Where the carrying hold of a pool robot meets its cable, a small cover is needed on top of the rear bumper. Origin: robot's middle, on the floor; y forward.
- The hand lifts on the bumper, fingers in a pocket below. The thumb needs a hollow above, at least 90 mm long and 18 mm wide. The bumper takes most of the lift.
- Opening in the top shell: 159 mm wide, front edge at y -204.5. The bumper's leaning edge closes it at y -239, z 281.
- Two 4.2 mm screws come from below at (±68, -214), through seats at z 270.
- The 18 mm cable rises at (-43, -222). Its plug is moulded on and too big for a closed hole.
- Top no higher than z 300. Sun, chlorinated water, knocks.
- 3,000 a year.

The cable's plug decides the layout. A round hole would have to be threaded before the plug is fitted, so I cut a notch that is open to the front: the cable is laid in sideways and the shell's edge then closes it. The notch is 19 mm wide at its foot and its sides lean 4°, so the two mould halves can shut on each other there without a slide.

The thumb gets a slot 114 x 28 mm and 22 mm deep, with a 2.5 mm floor. Its long walls are one with the cover's front and rear walls, 2.5 to 3.6 mm thick. The cable passes through the slot's left end, which leaves about 90 mm for the thumb.

Polypropylene takes knocks and pool water; plain grades turn brittle in the sun, so it must be a black, UV-stabilised one. Injection moulding gives the thin shell, slot and screw bosses in one shot, and it sets the slot's width. A slot 21.7 mm wide would do for the thumb, but between its front wall and the cover's own, the mould would need a steel blade 13 mm high, 1.6 mm thick at its root and only 0.6 mm at its tip, which the melt would bend; the one at the rear would thin to 1.1 mm. So the slot runs from y -208 to y -236, and each pair of walls is one. Its corners have a radius of 7 mm: with 9 mm, a skin of less than 0.5 mm would join the front pair at its foot, left of the cable's notch. Any further forward, the slot's wall, which leans out toward the top, would stand proud of the cover's front and catch in the mould. The two 8.5 mm bosses reach down to the seats, so the screws stay hidden underneath. The top slopes down at the rear to meet the bumper.

The part in build123d (millimetres):

```python
"""Rear grip."""

import math
from build123d import *

SLIM_DRAFT = 0.6
FINE_DRAFT = 0.52
SHUT_OFF = 4  # the lean of edges at which the halves of a mould shut on each other
PILOT = {4.2: 3.2, 3.5: 2.7, 2.9: 2.2}  # thread-forming screws
BOSS = {4.2: 8.5, 3.5: 7.5, 2.9: 6}
TAIL_Y = -219
TAIL_Z = 177
TAIL_LEAN = 11
GRIP_HALF, GRIP_Y, GRIP_TOP, GRIP_RIM, GRIP_FOOT, GRIP_SLOT = 79, -205, 297, 281, 270, (57, -208, -236)  # the slot's long walls are one with the cover's
GRIP_SCREW = (68, -214)
CABLE_ENTRY = (-43, -222)
CABLE_D = 18


def slope(degrees):
    return math.tan(math.radians(degrees))


def bends(corners):
    """For each corner: its point, the ways into and out of it, and its radius if it has one."""
    spots = [Vector(c[0], c[1]) for c in corners]
    return [(at, (at - spots[k - 1]).normalized(), (spots[(k + 1) % len(spots)] - at).normalized(), corners[k][2:]) for k, at in enumerate(spots)]


def moved(corners, inset):
    """Corners (u, v) or (u, v, radius) of a closed outline, moved inward by inset."""
    hand = math.copysign(1, sum(at.cross(following).Z for (at, *_), (following, *_) in zip(bends(corners), bends(corners[1:] + corners[:1]))))
    result = []
    for at, before, after, radius in bends(corners):
        at += Vector(0, 0, hand).cross(before + after) * (inset / (1 + before.dot(after)))
        convex = math.copysign(1, before.cross(after).Z * hand)
        result.append((at.X, at.Y, *(max(r - convex * inset, 0.3) for r in radius)))
    return result


def outline(corners, inset=0.0):
    """A closed wire of lines and arcs through the corners, moved inward by inset."""
    turns = []
    for (u, v, *radius), (_, before, after, _) in zip(moved(corners, inset), bends(corners)):
        at, half = Vector(u, v), math.acos(min(before.dot(after), 1)) / 2
        arcs = [[at - before * (r * math.tan(half)), at + (after - before).normalized() * (r / math.cos(half) - r), at + after * (r * math.tan(half))]
                for r in radius]
        turns += arcs or [[at]]
    edges = []
    for turn, following in zip(turns, turns[1:] + turns[:1]):
        edges += [Edge.make_three_point_arc(*turn)] if len(turn) == 3 else []
        edges += [Edge.make_line(turn[-1], following[0])] if (turn[-1] - following[0]).length > 1e-6 else []
    return Wire(edges)


def stack(corners, levels, plane=Plane.XY):
    """A solid through one outline at several (height, inset) levels."""
    return Solid.make_loft([plane * Pos(0, 0, z) * outline(corners, inset) for z, inset in levels], ruled=True)


def prism(corners, start, end, draft=0.0, inset=0.0, plane=Plane.XY):
    """An outline drawn from start to end; a positive draft narrows it toward the end."""
    if draft:
        return stack(corners, [(start, inset), (end, inset + abs(end - start) * slope(draft))], plane)
    return Solid.extrude(Face(plane * Pos(0, 0, start) * outline(corners, inset)), plane.z_dir * (end - start))


def rect(u0, u1, v0, v1, r=0):
    return [(u, v, r) if r else (u, v) for u, v in ((u0, v0), (u1, v0), (u1, v1), (u0, v1))]


def rod(d, start, end, at=(0, 0), draft=0.0, plane=Plane.XY):
    """A round of diameter d at start; a positive draft narrows it toward the end."""
    base = Plane(plane.from_local_coords((*at, start)), plane.x_dir, plane.z_dir * math.copysign(1, end - start))
    length = abs(end - start)
    return Solid.make_cone(d / 2, d / 2 - length * slope(draft), length, base) if draft else Solid.make_cylinder(d / 2, length, base)


def boss(screw, start, end, at=(0, 0), plane=Plane.XY):
    """A boss for a thread-forming screw, from its free end to its root."""
    return rod(BOSS[screw], start, end, at, -SLIM_DRAFT, plane)


def pilot(screw, start, end, at=(0, 0), plane=Plane.XY):
    return rod(PILOT[screw] + 0.1, start, end, at, FINE_DRAFT, plane)


def within(form, shapes):
    """Each of the shapes, cut off where it leaves the form."""
    return list((Compound(shapes) & form).solids())


def both(*shapes):
    return [copy for shape in shapes for copy in (shape, shape.mirror(Plane.YZ))]


ACROSS = Plane.YZ  # corners are (y, z), heights are x


def tail_y(z):
    """Where the rear bumper meets the covers."""
    return TAIL_Y - (z - TAIL_Z) * slope(TAIL_LEAN)


def grip_slot(wall):
    half, front, rear = GRIP_SLOT
    return prism(rect(-half, half, rear, front, 7), GRIP_TOP + 1, GRIP_FOOT + 5 - wall, 2, -wall)


def grip_crown(inset):
    return prism([(-250, 260), (-200, 260), (-200, GRIP_TOP - inset), (-228, GRIP_TOP - 1 - inset, 30), (-250, GRIP_TOP - 9 - inset)], -90, 90,
                 plane=ACROSS)


def grip_form(inset):
    return prism(rect(-GRIP_HALF, GRIP_HALF, tail_y(GRIP_RIM) + 0.3, GRIP_Y, 7), GRIP_RIM - bool(inset), 300, 2, inset) & grip_crown(inset)


def grip_notch():
    """Open to the front, so that the cable is laid in with its plug on."""
    (x, y), r = CABLE_ENTRY, CABLE_D / 2 + 0.3
    return prism([(x - r, y - r, r - 0.1), (x + r, y - r, r - 0.1), (x + r, GRIP_Y + 5), (x - r, GRIP_Y + 5)], GRIP_FOOT, GRIP_TOP + 1, -SHUT_OFF)


with BuildPart() as grip:
    add(grip_form(0))
    add(grip_form(2.5), mode=Mode.SUBTRACT)
    add(within(grip_crown(1), [grip_slot(2.5), *both(boss(4.2, GRIP_FOOT + 0.1, 300, GRIP_SCREW))]))
    add([grip_slot(0), grip_notch(),
         *within(grip_crown(2.3), both(pilot(4.2, GRIP_FOOT + 0.1, 300, GRIP_SCREW)))], mode=Mode.SUBTRACT)

result = grip.part
```
